Inside a drone's upright body, two batteries stand above the electronics. This part carries them and also cools the video transmitter. Measure from the body's axis; the front is -y. Sizes in mm.

- Four posts, 6 across with M3 threads, at (±10, -36.5) and (±38, 12). They lead down to the metal frame.
- Packs: two, 34 × 62 in plan, 0.36 kg each, at x = ±18.5. Each stands on two foam pads, 30 × 15, at y = ±22.
- A 15 mm strap goes round each pack and this part, front to back, at x = ±25.
- Video transmitter: 30 square, 5 W, hung below on M3 screws in a 20 square.
- Camera leads come down in front, between the two front posts, in a bundle 10 × 4.
- Cooling air enters through the front wall at this height.
- The body's inside is 92 × 86.
- Full thrust presses the packs down with 38 N when the drone flies without a payload.
- 200 a year.

The transmitter's 5 W decides the material. A plastic floor would hold the packs but trap the heat, so this one is routed from 2 mm 6061-T6. It draws heat from the transmitter and passes it through the posts into the frame.

The plate is 84 × 68. A tongue 29 wide runs forward to y = -41, into the incoming air. It also carries the two front post holes and, between them, a 12 × 5 slot for the camera leads.

Notches in the front and back edges start at y = ±31, level with the packs' faces, so the straps run straight down and can slide no more than 3 sideways. Four 4.2 holes on the 20 square take press nuts, and the transmitter is screwed on from below. Two windows, 15 × 24, save mass between the foam pads, where nothing rests.

CAD program (build123d, mm):

```python
"""Battery floor."""

from build123d import *

M3_CLEAR = 3.4
M3_NUT_HOLE = 4.2
CUTTER_R = 2.5  # inside corners of routed plates
FRONT_POST, SIDE_POST = (10, -36.5), (38, 12)
STACK_PITCH = 20  # M3 on a 20 mm square, the standard for flight controllers and video transmitters
FLOOR_T = 2
FLOOR = (84, 68)
FLOOR_TONGUE = (29, 41)
PACK = (34, 62, 86)
WIRE_SLOT = (12, 5)
STRAP_X = 25
STRAP_NOTCH = (20, 10)
FLOOR_WINDOW = (15, 24)


def four(x, y):
    return [(x, -y), (x, y), (-x, y), (-x, -y)]


def mirrored(side):
    """A whole outline from the points of its right half."""
    return [*side, *[(-x, y) for x, y in reversed(side)]]


POSTS = mirrored([FRONT_POST, SIDE_POST])
STACK = four(STACK_PITCH / 2, STACK_PITCH / 2)


def holes(points, diameter):
    with Locations(*points):
        Circle(diameter / 2, mode=Mode.SUBTRACT)


with BuildPart() as floor:
    with BuildSketch() as outline:
        RectangleRounded(*FLOOR, 4)
        Rectangle(*FLOOR_TONGUE, align=(Align.CENTER, Align.MAX))
        fillet(outline.vertices().group_by(Axis.Y)[0], CUTTER_R)
        with Locations(*four(FLOOR_TONGUE[0] / 2 + STRAP_NOTCH[0] / 2, (PACK[1] + STRAP_NOTCH[1]) / 2)):
            RectangleRounded(*STRAP_NOTCH, CUTTER_R, mode=Mode.SUBTRACT)
        with Locations((STRAP_X, 0), (-STRAP_X, 0)):
            RectangleRounded(*FLOOR_WINDOW, CUTTER_R, mode=Mode.SUBTRACT)
        with Locations((0, FRONT_POST[1])):
            SlotOverall(*WIRE_SLOT, mode=Mode.SUBTRACT)
        holes(POSTS, M3_CLEAR)
        holes(STACK, M3_NUT_HOLE)
    extrude(amount=FLOOR_T)

result = floor.part
```
